The rear of a robot wrist motor must be closed by a part that also holds the shaft's rear bearing and the equipment behind it. Datum: the housing's seat face, with positive toward the rear. Angles count from the link port.

- Housing: bore Ø50 for centring, three M4 threads on Ø68 at 85°, 200° and 278°. The seat is Ø81.4, with a wall 28.2 mm from the axis at 0°. Its two corners beside that wall have a radius of 10 mm.
- Bearing 20 × 32 × 7, sealed on both sides, from −5 to +2 mm, with a 1.5 mm spring washer behind it that pushes with 70 N.
- The stator's windings reach −4 mm, between Ø37.6 and Ø45.8. Three motor leads come out at 120°.
- A dry friction brake turns at the rear: its washer, Ø24.6, from +5 mm, and its star, Ø54, from +6 mm. Bearing grease must not reach it.
- M3 fixings at the rear: Ø70 at 60°, 180°, 300°; Ø66 at 46°, 160°, 314°; and two for a solenoid bracket, 8 mm either side of the 240° line, 33.5 mm out.
- Three per arm, 3,000 a year.

The bearing must run true to the stator, so both fits are turned in one piece of 6061-T6, which is then milled and tapped. A 2 mm pilot fits the Ø50 bore. The Ø32 bearing seat continues forward in a boss of Ø36.6, which passes inside the windings with 0.5 mm to spare.

The seat is 8.5 mm deep: 7 for the bearing and 1.5 for the spring washer. The bearing slides in it, so the spring can push. Behind the washer, a thin lip closes to about 0.25 mm from the shaft. It catches what the bearing throws off before it reaches the dry brake. The rear face is sunk by 0.5 mm over Ø26, so the brake's washer turns clear.

The plate is Ø80 and 5 mm thick, cut flat 27 mm from the axis to clear the housing's wall. Left sharp, the two corners of this flat would run 0.02 mm into the rounded corners of the housing's seat. They are rounded to 5 mm, which leaves 0.45 mm. A 9 mm notch at 120° lets the motor leads out. Three Ø4.5 holes take the fixing screws, and eight M3 threads go right through for posts, standoffs and bracket.

The part in build123d (millimetres):

```python
"""Small carrier. The housing's seat face lies at z = 57; +z looks to the rear, and +x to the link port."""

from math import cos, radians, sin
from types import SimpleNamespace as Sizes
from build123d import *

LARGE = Sizes(
    name="Large", r=59, port_r=58, port_z=60, top=134, rim_z=97, crown=9, blend=2.2, badge_r=31, gap=9.5, end_z=1.5, ring_h=4.5,
    # coupling
    bolt=5, bolt_len=14, bolt_r=49, washer_d=10, washer_t=1, flange_rim=5, hub_r=43.5, rib_r=(16, 38),
    # strain wave gear with its crossed roller bearing
    gear_r=55, spline_r=42.5, pilot_r=33, teeth_r=32, spline_top=11, race_z=12.5, brim_z=27.5, brim_r=45, gear_seat=31,
    gear_screw=4, gear_screws=12, gear_screw_r=51, gear_screw_len=25, out_screws=16, out_screw_r=38.5, out_screw_len=16,
    # the O-ring under the brim lies on the outer wall of its gland, which is as wide as a cutter that reaches it
    gland_r=47.5, gland_w=6,
    # rotor shaft, bearings and seals
    shaft_r=15, drive_r=14, flats=26, nose_r=12.5, shaft_bore_r=10.5, bearing_r=21, seal_r=18.5, nose_seal_r=16,
    boss_r=24.2, groove_r=13.3, clip_t=1.5, clip_w=3.2,
    # motor
    stator_r=42.5, stack_z=43.5, stack=23, air_r=31.5, rotor_r=25.5, coil_h=5.5, coil_r=40.3,
    # rear end
    mouth_r=56, pocket_corner=2.5, flat_x=43.5, duct_x=54, carrier_z=75, carrier_r=52.5, carrier_x=45.5, fix_r=48.5, post_r=45,
    star_r=35.5, pin_r=33.5, track_r=(14, 22), board_r=52, board_x=46.5, post=45,
    tube_r=9, tube_wall=2, journal_r=8.5, steady_r=11.5, disc_r=25, disc_screw_r=20, bundle=4)
SMALL = Sizes(
    name="Small", r=47, port_r=45.5, port_z=47, top=110, rim_z=81, crown=7, blend=4, badge_r=25, gap=7, end_z=1, ring_h=3,
    bolt=3, bolt_len=12, bolt_r=38, washer_d=7, washer_t=0.5, flange_rim=5, hub_r=33, rib_r=(13, 30),
    # strain wave gear with its crossed roller bearing
    gear_r=35, spline_r=25, pilot_r=19, teeth_r=18, spline_top=8, race_z=9.5, brim_z=18, brim_r=26, gear_seat=20.5,
    gear_screw=3, gear_screws=8, gear_screw_r=32, gear_screw_len=16, out_screws=8, out_screw_r=22, out_screw_len=12, gland_r=28.5, gland_w=2,
    # rotor shaft, bearings and seals
    shaft_r=10, drive_r=9, flats=16.5, nose_r=8, shaft_bore_r=6.5, bearing_r=16, seal_r=13, nose_seal_r=11,
    boss_r=19, groove_r=8.5, clip_t=1.2, clip_w=2.4,
    # motor
    stator_r=25, stack_z=41, stack=8, air_r=17.5, rotor_r=13, coil_h=4, coil_r=22.9,
    # rear end
    mouth_r=41.5, pocket_corner=2, flat_x=26.5, duct_x=39.5, carrier_z=57, carrier_r=40, carrier_x=27, fix_r=34, post_r=35,
    star_r=27, pin_r=25, track_r=(8, 15), board_r=40, board_x=31.5, post=40,
    tube_r=6, tube_wall=2.5, journal_r=5, steady_r=7.5, disc_r=18, disc_screw_r=14, bundle=2.9)
RECESS = 5  # of a port, which centres the flange
EASY = 0.006  # radial play of the bearing's seat and of the pilot
STATOR_LEDGE, COIL_ROOM = 1, 1.5  # the milled pocket leaves the end winding 1.2 at its side (small: 1.1) and 1.5 under it
BAFFLE_GAP, BAFFLE_STEP = 0.25, 0.5  # of the carrier's lip round the shaft, and under the brake
BEARING_W = 7
CARRIER_T = 5
CARRIER_PILOT = 2
CARRIER_CORNER = 5  # at the ends of the flat, clear of the 10 in the housing's seat
SPRING_H = 1.5  # wave washers as fitted
STAR_T = 2
FRICTION_T = 1  # washers on both sides of the brake star
STANDOFF = 25
POST_ANGLES = (60, 180, 300)
STANDOFF_ANGLES = (46, 160, 314)
CARRIER_ANGLES = (85, 200, 278)
LEAD_ANGLE, LEAD_SLOT = 120, 9  # notch in the carrier for the motor leads
BRAKE_ANGLE = 240
BRACKET = Sizes(w=24, front=-6.5, foot=4.5, back=12.5, arm_z=4, h=8, screw=(8.5, 8), bore=8)  # about the brake pin
for j in (LARGE, SMALL):
    j.flange_r = j.port_r - 2.5
    j.band_r = j.port_r - 1.7  # seat of the rubber band
    j.face_z = -j.gap - RECESS
    j.keyhole = j.washer_d + 0.5
    j.front_z = j.gear_seat + 5.5  # front rotor bearing
    j.magnet_z = max(j.stack_z - 2, j.front_z + BEARING_W + 1.5)
    j.seat_r = j.bearing_r + EASY  # the outer rings slide in; a wave washer stronger than the reducer's thrust holds the front one on its shoulder
    j.pocket_r, j.pocket_z = j.stator_r - STATOR_LEDGE, j.stack_z - j.coil_h - COIL_ROOM  # round the lower end winding
    j.deck = j.carrier_z + CARRIER_T
    j.rear_z = j.deck - 1.5 - SPRING_H - BEARING_W  # rear rotor bearing
    j.star_z = j.deck + FRICTION_T
    j.clip_z = j.star_z + STAR_T + FRICTION_T + SPRING_H
    j.cap_boss = j.top - j.deck - j.post  # from the cap's top down to its posts
    j.wheel_z = j.deck + 8.5  # motor encoder wheel
    j.tail_z = j.wheel_z + 7  # end of the rotor shaft
    j.tail_r = j.drive_r - 0.5
    j.board_z = j.deck + STANDOFF
    j.track_z = j.board_z - 1.5
    j.ring_seat_r = j.journal_r - 0.2  # of the output encoder ring
    j.notch_r = j.air_r + 1.5 + LEAD_SLOT / 2
    j.clip_x = j.board_x + 3.5
CLEAR = {3: 3.4, 4: 4.5, 5: 5.5, 6: 6.6}


def polar(r, angle, z=0):
    return r * cos(radians(angle)), r * sin(radians(angle)), z


def around(r, angles, z=0):
    return [polar(r, a, z) for a in angles]


def broken(points):
    """Corners (r, z) of a turned outline; a third number chamfers that corner."""
    out = []
    for before, p, after in zip([points[-1], *points], points, [*points[1:], points[0]]):
        here = Vector(*p[:2])
        out += [tuple(here + (Vector(*q[:2]) - here).normalized() * p[2])[:2] for q in (before, after)] if len(p) > 2 else [p]
    return out


def half(points):
    """Half section of a turned shape."""
    return Face(Wire.make_polygon([(r, 0, z) for r, z in broken(points)]))


def d_shape(r, x, corner=0):
    """A disc with a flat on the port's side."""
    with BuildSketch() as disc:
        Circle(r)
        with Locations((x + r, 0)):
            Rectangle(2 * r, 2 * r, mode=Mode.SUBTRACT)
        if corner:
            fillet(disc.vertices().group_by(Axis.X)[-1], corner)
    return disc.sketch


def carrier_outline(j):
    """Its lip closes in on the shaft: what the sealed bearing may still throw off is caught under it, away from the brake."""
    pilot, lip = j.carrier_z - CARRIER_PILOT, j.deck - 1.5
    return [(j.seat_r, j.rear_z, 0.4), (j.boss_r - 0.7, j.rear_z, 0.5), (j.boss_r - 0.7, pilot), (j.stator_r - EASY, pilot, 0.4), (j.stator_r - EASY, j.carrier_z),
            (j.carrier_r, j.carrier_z, 0.3), (j.carrier_r, j.deck, 0.3), (j.bearing_r - 3, j.deck, 0.3), (j.bearing_r - 3, j.deck - BAFFLE_STEP),
            (j.shaft_r + BAFFLE_GAP, j.deck - BAFFLE_STEP), (j.shaft_r + BAFFLE_GAP, lip), (j.seat_r, lip)]


def brake_place(j):
    return Rot(0, 0, BRAKE_ANGLE) * Pos(j.pin_r, 0, j.deck)


def bracket_screws(j):
    return [brake_place(j) * Pos(BRACKET.screw[0], side * BRACKET.screw[1], 0) for side in (1, -1)]


def carrier_threads(j):
    return [*around(j.post_r, POST_ANGLES, j.deck), *around(j.fix_r - 1, STANDOFF_ANGLES, j.deck), *(tuple(p.position) for p in bracket_screws(j))]


LARGE.sockets = Sizes(tube_power=(0, -36), port_power=(22, 22), tube_bus=(15, -12), port_bus=(35, -12), motor=(12, 38))
SMALL.sockets = Sizes(tube_power=(0, -30), port_power=(9, 18.5), tube_bus=(11, -11), port_bus=(22, -11), motor=(8, 29))
LARGE.wires = Sizes(tube=121, tube_power=40, tube_bus=30, port_power=42, port_bus=29, tube_net="+48V",
                    gauge=16, amps=12, leads=(11, 46, 45), lead_r=36.5, lead_way=(2, 0, 3), notch=(42.6, 0, 81), notch_way=(2, 0, 3), tie=6)
SMALL.wires = Sizes(tube=100, tube_power=32, tube_bus=26, port_power=36, port_bus=26, tube_net="+48V_ON",
                    gauge=22, amps=2.5, leads=(10, 32, 29), lead_r=20.5, lead_way=(0, 0, 1), notch=(27.5, 0, 59.3), notch_way=(1, 0, 0), tie=4.7)
j = SMALL

with BuildPart() as plate:
    revolve(half(carrier_outline(j)), Axis.Z)
    with BuildSketch():  # what is milled off at the flat and its corners; the 0.01 keeps the cut off the turned rim
        Circle(j.r)
        add(d_shape(j.carrier_r + 0.01, j.carrier_x, CARRIER_CORNER), mode=Mode.SUBTRACT)
    extrude(amount=j.top, mode=Mode.SUBTRACT)
    with BuildSketch(Plane.XY.offset(j.deck)):
        with PolarLocations(j.notch_r + 20, 1, LEAD_ANGLE):
            SlotCenterToCenter(40, LEAD_SLOT)
    extrude(amount=-CARRIER_T - CARRIER_PILOT, mode=Mode.SUBTRACT)
    with Locations(*around(j.fix_r, CARRIER_ANGLES, j.deck)):
        Hole(CLEAR[4] / 2)
    with Locations(*carrier_threads(j)):
        Hole(1.5)

result = plate.part
```
